Seven leads and hoses, the thickest 18 mm and all together about 600 mm² in section, rise through the hollow foot joint of a robot arm, and this part keeps them away from the gears and keeps the grease in. Measured upward from the underside of the fixed base's deck, it passes a 50 mm base bore and, from 21 mm, the fixed 50 mm bore of a reducer that needs a static seal; above that, gears with a 50 mm bore turn round it at up to 700 rpm, a 48 mm lip seal in the turning body runs on it from 126 to 134 mm, and a rubber grommet begins at 139 mm. The underside has four M5 threads on a 66 mm circle, with screw heads all round outside 104 mm diameter, and 300 pieces are needed a year.

The lip seal needs a round, hard-wearing track and the wall must be thin, so I turn the piece from thick C45 steel tube. As turned, C45 has only about 200 HB and carries a feed spiral, so the track from 124 to 134 mm is then induction-hardened to at least 45 HRC, about 1 mm deep, and plunge-ground to Ra 0.2 to 0.8 µm. The bore is 42 mm. The seven leads fill under half of it, and its chamfered ends protect their sheaths.

The lower 33 mm is a 49.96 mm land that centres the tube in both base and reducer. An O-ring groove at 27 mm lies inside the reducer's bore, where grease would otherwise run down. Above the land the tube drops to 47.96 mm. That suits the lip seal and leaves 1 mm all round to the spinning gears. The wall is 3 mm there and 2.5 mm under the groove.

The tube ends at 137 mm, past the seal and 2 mm short of the grommet. It enters the seal from below, against the lip, and a 1 mm by 45° chamfer on its outer edge would narrow it only to 46 mm, where a 48 mm seal asks for about 44.5 mm; the lip could be cut or folded. So that edge has a smooth 30° lead-in, 3 mm long, which begins where the track ends and narrows the tube to 44.5 mm. The bore's chamfer at this end is 0.5 mm, which leaves a rim 0.75 mm wide; at 1 mm it would be a sharp 0.25 mm beside the sheaths. An 80 mm flange, 5 mm thick, takes the four screws and stays inside the ring of screw heads.

The model, in FreeCAD:

```python
"""J1 cable tube."""

import math
import FreeCAD as App
import Part
from FreeCAD import Vector

STOCK = 3
LEAD = 0.5
SLIP = 0.02
SEAL_ANGLE = 30
CLEAR = {3: 3.4, 4: 4.5, 5: 5.5, 6: 6.6, 8: 9, 10: 11, 12: 13.5, 16: 18}
CENTRE = (0, 0)


def polar(r, angle, about=CENTRE):
    return (about[0] + r * math.cos(math.radians(angle)), about[1] + r * math.sin(math.radians(angle)))


def circle_of(count, pcd, start=0, about=CENTRE):
    return [polar(pcd / 2, start + k * 360 / count, about) for k in range(count)]


def broken(profile):
    """A profile of (radius, z) in which a third number breaks that corner with a chamfer."""
    out = []
    for before, corner, after in zip([profile[-1], *profile], profile, [*profile[1:], profile[0]]):
        if len(corner) == 2:
            out.append(corner)
            continue
        for other in (before, after):
            share = corner[2] / math.dist(corner[:2], other[:2])
            out.append(tuple(c + (o - c) * share for c, o in zip(corner[:2], other[:2])))
    return out


def turned(profile):
    points = [Vector(r, 0, z) for r, z in broken(profile)]
    face = Part.Face(Part.makePolygon(points + points[:1]))
    return face.revolve(Vector(0, 0, 0), Vector(0, 0, 1), 360)


def ring(outer, inner, start, end):
    base = Vector(0, 0, start)
    return Part.makeCylinder(outer / 2, end - start, base).cut(Part.makeCylinder(inner / 2, end - start, base))


RV_50C_BORE = 50
GROOVE_DEPTH = 1.5
GROOVE_W = 2.7
J1_TUBE_D, J1_TUBE_BORE, J1_TUBE_TOP, J1_TUBE_FLANGE, J1_TUBE_T = 48, 42, 231, 80, 5
J1_TUBE_BOLTS, J1_TUBE_LAND, J1_TUBE_GROOVE = circle_of(4, 66, 45), 33, 27  # the land reaches into the reducer's bore
J1_TUBE_LEAD = 3  # length of the lead-in at the top, which opens the lip seal
J1_UNDER_Z = 94  # spot face under the deck


def j1_tube_profile():
    r, land, length = J1_TUBE_D / 2 - SLIP, RV_50C_BORE / 2 - SLIP, J1_TUBE_TOP - J1_UNDER_Z
    return [(J1_TUBE_BORE / 2, -J1_TUBE_T, 1.5), (J1_TUBE_FLANGE / 2, -J1_TUBE_T, LEAD), (J1_TUBE_FLANGE / 2, 0, LEAD), (land, 0), (land, J1_TUBE_LAND), (r, J1_TUBE_LAND + 2),
            (r, length - J1_TUBE_LEAD), (r - J1_TUBE_LEAD * math.tan(math.radians(SEAL_ANGLE)), length), (J1_TUBE_BORE / 2, length, LEAD)]


def groove(seat, z):
    """The room of an O-ring's groove in a spigot."""
    return ring(seat + 2, seat - 2 * GROOVE_DEPTH, z - GROOVE_W / 2, z + GROOVE_W / 2)


tube = turned(j1_tube_profile())
tube = tube.cut(groove(RV_50C_BORE, J1_TUBE_GROOVE))
for x, y in J1_TUBE_BOLTS:
    tube = tube.cut(Part.makeCylinder(CLEAR[5] / 2, STOCK + J1_TUBE_T + 1, Vector(x, y, -J1_TUBE_T - STOCK)))

result = tube
Part.show(result)
```
